A motor's 6 mm rope capstan overhangs its bearings, and this part must support the free end against a side pull of about 55 N. With X to the back, Y out from the hub axis and Z toward the motor, the capstan lies at X 9.6, Y 31.7 and ends in a 3 mm journal for a flanged 3 × 8 × 4 mm ball bearing, whose body starts at Z −5.8 and runs away from the motor. The support stands on a flat cheek, 8 mm thick, whose face is at Z 8; it must go round a crank drum of 72 mm diameter centred at X 0, Y 70 and filling Z −5 to 5, and stay outside a neighbouring cheek that ends at Y 16. On that cheek stands the head of an M4 cap screw, 7 mm across, centred at X −14, Z −12 and reaching Y 20; its key comes in along Y. Twenty a year, for indoor use.

The drum lies between the cheek and the bearing, so the part is a post beside the drum with a thin arm reaching behind it. The post stands at Y 17 to 24, 1 mm from the neighbouring cheek, and rises 16 mm. Its far end, at Z −8, clears the screw head on that cheek by 0.5 mm. The arm is 2.5 mm thick and passes the crank's face with 0.5 mm to spare. The pull acts in the arm's own plane, where it is stiff: even at 7 mm width, 55 × 19 / 20 gives about 52 MPa.

It is milled from 6061 plate, with the post's face and the 8.02 mm bearing seat in one set-up, so the seat stands square to the cheek. Two M3 threads, 8 mm apart, take screws through clearance holes in the cheek. The screws are tightened only when the journal has placed the bearing, so no close position is needed.

The model, in OpenSCAD:

```openscad
// Capstan stay. Stands on the cheek and reaches round the drum; its screws are tightened where the capstan's journal puts it.

$fn = 96;
eps = 0.01;

PIVOT_RADIUS = 70;  // hub axis to a crank's pivot
LEAD_IN = 0.3;
TAP_DRILL = 2.5;  // M3
BOND = 0.02;  // play for retaining compound: a press fit would pinch the small bearings
JOINT_BEARING = [3, 8, 4, 9.5, 0.9, 4.6, 6.8];  // F693ZZ, at wrists and capstans: 55 N, static rating 180 N
JOINT_SEAT = JOINT_BEARING[1] + BOND;
CHEEK_IN = 8;
MOTOR_DISTANCE = 39.5;  // from the pivot
MOTOR_ANGLE = 14;  // behind the line to the hub axis
MOTOR_AT = [MOTOR_DISTANCE * sin(MOTOR_ANGLE), PIVOT_RADIUS - MOTOR_DISTANCE * cos(MOTOR_ANGLE)];
STAY_END = -8;
STAY_ARM = 2.5;
STAY_POST = 7;
STAY_EYE = 12;
STAY_SCREWS = [[-14, 20.5], [-6, 20.5]];
STAY_TAP = 10;

module stay_post() {
    hull()
        for (at = STAY_SCREWS)
            translate(at) circle(d = STAY_POST);
}

module stay_outline() {
    hull() {
        stay_post();
        translate(MOTOR_AT) circle(d = STAY_EYE);
    }
}

module bearing_seat() {
    translate([0, 0, STAY_END - eps])
        cylinder(d = JOINT_SEAT, h = STAY_ARM + 2 * eps);
    translate([0, 0, STAY_END - eps])
        cylinder(r1 = JOINT_SEAT / 2 + LEAD_IN + eps, r2 = JOINT_SEAT / 2 - eps, h = LEAD_IN + 2 * eps);
}

module screw_hole() {
    translate([0, 0, STAY_END - eps])
        cylinder(d = TAP_DRILL, h = CHEEK_IN - STAY_END + 2 * eps);
    translate([0, 0, CHEEK_IN - STAY_TAP])
        cylinder(d = 3, h = STAY_TAP + eps);
}

difference() {
    translate([0, 0, STAY_END]) {
        linear_extrude(STAY_ARM) stay_outline();
        linear_extrude(CHEEK_IN - STAY_END) stay_post();
    }
    translate(MOTOR_AT) bearing_seat();
    for (at = STAY_SCREWS)
        translate(at) screw_hole();
}
```
